The dust bag of a robot vacuum's dock sits under a lid that the owner lifts with one finger. While the dock sucks, up to 20 kPa pulls the lid down.

Datum: the middle of the dock, z from the floor of the lid's recess, in mm.

- Recess: x ±80, y −197 to 50.5, corner radius 39. A finger notch 32 wide lies in front.
- Bag opening: x ±65, y −182 to 29, ringed by foam 3 thick and 4.8 wide.
- Fixed top panel behind the recess: z 8 to 10.8, from y 50.5 back.
- Hinge saddles for 4 mm pins: y 60.3, z 2.5, |x| 39.4 to 45.8, reached through a slot 79.2 wide under that panel. The slot also opens the recess's floor from y 41.8 back, with free room below.
- Catch magnets, 6 across: (±74.6, −152), faces at z 5.1.
- Reed switch under the floor, near (79, −47).

The lid must stay open by itself. 50,000 a year.

Because the hinge lies under the fixed panel, the lid needs a swan neck. It curves round the hinge at 17 mm radius, hollow to 13.4 mm. The panel's edge is at most 12.9 mm from the hinge and so swings inside the neck. The lid opens 105°, past upright, and rests on its rounded back edge. Holes 12 mm deep in the neck's sides take the pins.

The skin is 2 mm of ABS, too thin alone for the vacuum. Ribs 1.2 mm thick and 8.5 mm deep cross it every 14 mm. A strip between its feet, 142 mm apart, sees 0.28 × 142² / 8 = 700 N mm, or about 23 MPa. The feet stand on the recess floor, so the sealing rib can press the foam by only 1 mm.

Three magnet seats serve the two catches and the reed switch. A tab reaches over the finger notch.

It is injection-moulded, with two slides for the neck's hollow and the pin holes.

CAD program (FreeCAD, mm):

```python
"""Dock lid, shut. z runs from the floor that the dock stands on; the recess's floor is at WELL_Z."""

import FreeCAD as App
import Part
from FreeCAD import Vector
from math import cos, radians, sin, sqrt, tan

SIDES = (-1, 1)  # left, right
WALL = 2
DRAFT = 0.6
GLUE = 0.1  # play of a glued seat
DOCK = (88.8, 205.2)
DOCK_DRAFT = 0.5
ROOF_Z = 217.5
PANEL_Z = 220.3
LID, LID_R, LID_EDGE, LID_Z, WELL_Z = (79, -196, 49.5), 38, 1.9, 222, 209.5
HINGE_Z = 212
LID_OPEN = 105
NECK_X = 39
NECK_R = (13.4, 17)
LID_PIN = (4, 20)
PIN_DEEP = 12  # of the pins in the lid
EDGE_RISE = LID_Z - LID_EDGE - HINGE_Z  # the open lid stands on the top panel with its rounded back edge
HINGE = (LID[2] - LID_EDGE + (PANEL_Z + LID_EDGE - HINGE_Z - EDGE_RISE * cos(radians(LID_OPEN))) / sin(radians(LID_OPEN)), HINGE_Z)
RIB_PITCH, CATCHES, MAGNET_AT, CATCH_Z = 14, [(-74.6, -152), (74.6, -152)], (74.6, -54), 214.6
CHAMBER = (74, -191, 38)
CHAMBER_R = 32
LEDGE = 9


def rect(plan, z, grow=0):
    """The wire of a plan (x0, x1, y0, y1, corner radius) at z."""
    x0, x1, y0, y1, r = plan
    x0, x1, y0, y1 = x0 - grow, x1 + grow, y0 - grow, y1 + grow
    if not r:
        return Part.makePolygon([Vector(x0, y0, z), Vector(x1, y0, z), Vector(x1, y1, z), Vector(x0, y1, z), Vector(x0, y0, z)])
    r += grow
    corners = [(x1 - r, y0 + r, 270), (x1 - r, y1 - r, 0), (x0 + r, y1 - r, 90), (x0 + r, y0 + r, 180)]
    arcs = [Part.makeCircle(r, Vector(x, y, z), Vector(0, 0, 1), a, a + 90) for x, y, a in corners]
    edges = []
    for arc, following in zip(arcs, arcs[1:] + arcs[:1]):
        edges += [arc, Part.makeLine(arc.Vertexes[-1].Point, following.Vertexes[0].Point)]
    return Part.Wire(edges)


def prism(plan, z0, z1, lean=DRAFT):
    """The plan at z0, drawn to z1; its sides lean in on the way."""
    return Part.makeLoft([rect(plan, z0), rect(plan, z1, -abs(z1 - z0) * tan(radians(lean)))], True, True)


def hinge_cone(r, x0, x1, lean=DRAFT):
    """A round on the hinge's axis with radius r at x0, drawn to x1; it leans in on the way."""
    r1 = r - abs(x1 - x0) * tan(radians(lean))
    (low, r_low), (high, r_high) = sorted([(x0, r), (x1, r1)])
    return Part.makeCone(r_high, r_low, high - low, Vector(high, *HINGE), Vector(-1, 0, 0))


def inset(points, by):
    """The corners of a counterclockwise outline after all its sides have moved in."""
    corners = [Vector(x, y, 0) for x, y in points]
    normals = []
    for a, b in zip(corners, corners[1:] + corners[:1]):
        side = b - a
        normals.append(Vector(-side.y / side.Length, side.x / side.Length, 0))
    moved = []
    for p, m, n in zip(corners, normals[-1:] + normals[:-1], normals):
        q = p + (m + n) * (by / (1 + m.dot(n)))
        moved.append((q.x, q.y))
    return moved


def lid_plan(grow=0):
    return (-LID[0] - grow, LID[0] + grow, LID[1] - grow, LID[2] + grow, LID_R + grow)


def chamber_plan(grow=0):
    return (-CHAMBER[0] - grow, CHAMBER[0] + grow, CHAMBER[1] - grow, CHAMBER[2] + grow, CHAMBER_R + grow)


def bag_mouth(grow=0):
    return chamber_plan(grow - LEDGE)


def neck_hollow(side, reach):
    """What the well's edge sweeps inside the lid's neck."""
    return hinge_cone(NECK_R[0], 0, side * reach, -DOCK_DRAFT)


def neck_spoke(side):
    outer = NECK_R[1]
    haunch = [(-1.7, 3.6 - NECK_R[0]), (-2.6, 1.4 - NECK_R[0]), (-5.6, -0.8 - NECK_R[0])]  # eases the corner that the open lid's stop loads
    points = [(-1.7, 0), *haunch, (2, 1 - outer), (2, 0)]
    wires = []
    for x, outline in [(0, points), (side * NECK_X, inset(points, NECK_X * tan(radians(DOCK_DRAFT))))]:
        corners = [Vector(x, HINGE[0] + y, HINGE[1] + z) for y, z in outline]
        wires.append(Part.makePolygon(corners + corners[:1]))
    web = Part.makeLoft(wires, True, True)
    return hinge_cone(3.8, 0, side * NECK_X, DOCK_DRAFT).fuse(web)


def lid_neck():
    """A swan neck from the lid's back edge round to the hinge, which lies under the top panel."""
    (hy, hz), outer, under = HINGE, NECK_R[1], LID_Z - WALL
    start = Vector(-NECK_X, hy - outer, hz)
    middle = Vector(-NECK_X, hy - outer * sqrt(0.5), hz - outer * sqrt(0.5))
    end = Vector(-NECK_X, hy + 2.1, hz - sqrt(outer**2 - 2.1**2))
    sides = Part.makePolygon([
        end,
        Vector(-NECK_X, hy + 2.1, hz),
        Vector(-NECK_X, LID[2] - 0.1, hz),
        Vector(-NECK_X, LID[2] - 0.1, under),
        Vector(-NECK_X, hy - outer - 0.1, under),
        start,
    ])
    wall = Part.Wire([Part.Arc(start, middle, end).toShape()] + sides.Edges)
    neck = Part.Face(wall).extrude(Vector(2 * NECK_X, 0, 0))
    for side in SIDES:
        neck = neck.cut(neck_hollow(side, NECK_X))
    for side in SIDES:
        neck = neck.fuse(neck_spoke(side))
    for side in SIDES:
        # tapering press holes for the hinge pins; the diameter holds at half depth
        pilot_r = (LID_PIN[0] - 0.01 + PIN_DEEP * tan(radians(DRAFT))) / 2
        neck = neck.cut(hinge_cone(pilot_r, side * NECK_X, side * (NECK_X - PIN_DEEP)))
        neck = neck.cut(hinge_cone((LID_PIN[0] - 0.4) / 2, side * (NECK_X - PIN_DEEP), 0))
    neck = neck.common(prism((-NECK_X, NECK_X, -100, 100, 0), under, hz - outer - 1))
    return neck.removeSplitter()


under, magnets = LID_Z - WALL, [*CATCHES, MAGNET_AT]

lid = Part.Face(rect(lid_plan(), under)).extrude(Vector(0, 0, WALL))
lid = lid.makeFillet(LID_EDGE, [e for e in lid.Edges if abs(e.CenterOfMass.z - LID_Z) < 0.01])

# finger tab
corners = [(-21, LID[1] + 3), (-18, -DOCK[1] - 2), (18, -DOCK[1] - 2), (21, LID[1] + 3), (-21, LID[1] + 3)]
tab = Part.Face(Part.makePolygon([Vector(x, y, under) for x, y in corners])).extrude(Vector(0, 0, WALL - 0.1))
tab = tab.makeFillet(1, [e for e in tab.Edges if e.BoundBox.ZLength > 1])

rim = prism(lid_plan(), under, ROOF_Z + 0.1)
rim = rim.cut(prism(lid_plan(-1.6), under, ROOF_Z + 0.1, -DRAFT))
rim = rim.cut(prism((-66, 66, 30, 60, 0), under, ROOF_Z + 0.1, -DRAFT))

# sealing rib, ribs against the vacuum with feet beside the gasket, magnet seats
seal = prism(bag_mouth(3.4), under, WELL_Z + 2).cut(prism(bag_mouth(2), under, WELL_Z + 2, -DRAFT))
mouth = prism(bag_mouth(8.5), under, WELL_Z)
feet_from = 5.8 + (under - WELL_Z - 2) * tan(radians(DRAFT))
between_feet = prism(bag_mouth(feet_from), WELL_Z + 2, WELL_Z - 1, -DRAFT)
across = []
for k in range(-9, 6):
    y = MAGNET_AT[1] + RIB_PITCH * (k + 0.5)
    rib = prism((-100, 100, y - 0.6, y + 0.6, 0), under, WELL_Z)
    across.append(rib.common(mouth).cut(between_feet))
along = [
    prism((RIB_PITCH * k - 0.6, RIB_PITCH * k + 0.6, CHAMBER[1] + LEDGE - 2.6, HINGE[0] - NECK_R[1] + 1, 0), under, WELL_Z + 4)
    for k in range(-2, 3)
]
seat_h = under - CATCH_Z - 0.4
seats = [
    Part.makeCone(4.1, 4.1 - seat_h * tan(radians(DRAFT)), seat_h, Vector(x, y, under), Vector(0, 0, -1))
    for x, y in magnets
]
lid = lid.multiFuse([tab, rim, seal, *across, *along, *seats]).removeSplitter()
for x, y in magnets:
    lid = lid.cut(Part.makeCylinder((6 + GLUE) / 2, 3, Vector(x, y, CATCH_Z + 0.4)))

result = lid.fuse(lid_neck()).removeSplitter()
Part.show(result)
```
